- Holds the stem of a castor in the hollow steel rail of a wheeled patient lifter.
- Datum: the castor's top face, z = 0, on the stem's axis.
- Castor: plain stem 22 mm in diameter and 40 mm long, held by M8 set screws across it at z = 20.
- Rail: 50.8 mm wide with 2 mm walls. Its underside is at z = 3.15 and has a 38 mm hole; the inside is free up to z = 71. Holes of 13 mm in its sides give access to the screws.
- Load: up to 920 N on one wheel, which runs 38 mm off the stem's axis, so 35 N m on the stem.
- Indoor floors, wet cleaning; the rail is painted.
- Quantity: 600 a year.

A 2 mm rail wall cannot guide a stem that is bent by 35 N m, so the stem needs a long socket. I turn it from S235 bar, which welds to the rail.

The bore is 22.1 mm and the length 44 mm, so all 40 mm of the stem is held. The outside is 37.9 mm to drop into the rail's hole. That leaves a wall of 7.9 mm, about one screw diameter of thread for M8, and 4.4 mm of air to the rail's side walls.

The cross hole at 20 mm runs through both walls, so a screw can go in from either side. The lower end stands 3.15 mm below the rail, which gives the weld a corner to lie in. A 1 mm chamfer at the mouth leads the stem in.

One weld, all round the boss, hands the whole 35 N m to the rail's 2 mm lower wall. I reckon that wall by the yield-line formula for a post on the face of a rectangular tube, and count the boss only as the 26.8 mm square that fits inside it, 0.53 of the rail's width. In S235 the wall gives way at 235 × 2² × 26.8 × (1 / (2 × 0.53) + 2 / √0.47 + 0.53 / 0.47) N mm, about 125 N m, where 1.5 times the load asks for 53 N m. So the lower wall is enough.

The part in CadQuery (millimetres):

```python
"""Castor boss."""

import cadquery as cq

LEAD = 0.5
CASTOR_TOP = 112
CASTOR_SCREW_Z = 132
CASTOR_STEM, CASTOR_BOSS_D, CASTOR_BOSS_H, CASTOR_SEAT = 22, 38, 44, 37.9

boss = (
    cq.Workplane("XY")
    .circle(CASTOR_SEAT / 2)
    .circle((CASTOR_STEM + 0.1) / 2)
    .extrude(CASTOR_BOSS_H)
)
boss = boss.faces("<Z").edges(cq.selectors.RadiusNthSelector(0)).chamfer(1)
boss = boss.faces("<Z").edges(cq.selectors.RadiusNthSelector(1)).chamfer(LEAD)
boss = boss.faces(">Z").edges(cq.selectors.RadiusNthSelector(1)).chamfer(1)
boss = boss.faces(">Z").edges(cq.selectors.RadiusNthSelector(0)).chamfer(LEAD)

screw_hole = (
    cq.Workplane("XZ", origin=(0, 0, CASTOR_SCREW_Z - CASTOR_TOP))
    .circle(8 / 2)
    .extrude(CASTOR_BOSS_D / 2, both=True)
)

result = boss.cut(screw_hole)
```
